At the top of a torch lifter a plate closes a rectangular tube, 50.8 x 76.2 mm outside with 4 mm corners, and holds the upper end of the lifting screw. With the screw's axis as datum, the tube's middle lies 16.9 mm toward the arm. The 12 mm screw comes up through the plate and hangs in a 608 bearing (8 x 22 x 7 mm), which carries 100 N, 250 at most, mainly downward. A motor mount, 37 mm in diameter with a 19.5 mm bore, stands on top, held by two M3 screws from below, 14 mm to each side. Two 8 mm guide rods end at the underside, 12.5 mm to each side and 30 toward the arm, with M4 threads in their ends. Their lower ends are screwed to a like plate at the tube's foot, in pockets whose floors they don't reach. Between them an M8 x 1 proximity switch looks down. Dust and spatter surround it; 60 a year.

The bearing and the rod holes must agree with each other, so they are milled in one holding. The blank is laser cut from 9.5 mm 6061-T6 to the tube's own outline, and the plate is painted to match, with the bearing seat and the M8 x 1 thread masked.

The bearing drops into a seat 7 mm deep from above, flush with the top, with 0.01 mm of interference and a chamfer to start it. Below it a 16 mm hole lets the 12 mm screw through and leaves a ledge 2.5 mm thick and 3 mm wide under the outer ring. The torch hangs on that ledge, and 250 N is little for it. The motor mount's 19.5 mm bore overlaps the ring from above, so no retainer is needed.

The M4 screws pull the rods' ends against the underside, and those at the foot pull the rods down, which clamps the tube between the two plates. The switch is screwed straight into an M8 x 1 thread through the plate and set by turning. The tightest spot is 1.3 mm of metal between the bearing seat and each M3 hole, 0.9 at the chamfer; those screws hold the motor and, through its mount, keep the bearing down against an upward push, at most 125 N each, which is little for an M3.

The model, in OpenSCAD:

```openscad
/* Lifter head. */

$fn = 96;
eps = 0.01;

PLATE_10 = 9.53;
BAR_51 = 50.8;
BAR_76 = 76.2;
CLEARANCE_M3 = 3.4;
CLEARANCE_M4 = 4.5;
SEAT_FIT = 0.01;  // interference of a ball bearing, which is also held both ways
LEAD_IN = 0.4;  // chamfer at the mouth of a seat
ARM_Y = 1745;
QUILL_Y = 1690;
LIFTER_R = 4;
LIFTER_MID = ARM_Y - BAR_76 / 2 - QUILL_Y;
GUIDE_AT = [12.5, 30];
MOUNT_HOLE = 14;
B608 = [8, 22, 7];

seat = B608[1] - SEAT_FIT;
depth = B608[2];

// Holes through the plate.
module drilled(d, points) {
    for (p = points)
        translate([p[0], p[1], -eps])
            cylinder(d = d, h = PLATE_10 + 2 * eps);
}

// Chamfers the mouth of a bore in the top of the plate.
module lead_in(d) {
    translate([0, 0, PLATE_10 - LEAD_IN])
        cylinder(r1 = d / 2, r2 = d / 2 + LEAD_IN + eps, h = LEAD_IN + eps);
}

module plate() {
    translate([0, LIFTER_MID])
        linear_extrude(PLATE_10)
            offset(r = LIFTER_R)
                square([BAR_51 - 2 * LIFTER_R, BAR_76 - 2 * LIFTER_R], center = true);
}

difference() {
    plate();

    // bearing seat
    translate([0, 0, PLATE_10 - depth])
        cylinder(d = seat, h = depth + eps);
    lead_in(seat);

    // rod screws, M4
    drilled(CLEARANCE_M4, [for (side = [-1, 1]) [side * GUIDE_AT[0], GUIDE_AT[1]]]);
    // mounting screws, M3
    drilled(CLEARANCE_M3, [for (side = [-1, 1]) [side * MOUNT_HOLE, 0]]);
    drilled(16, [[0, 0]]);
    // M8 x 1 thread, through
    drilled(8, [[0, GUIDE_AT[1]]]);
}
```
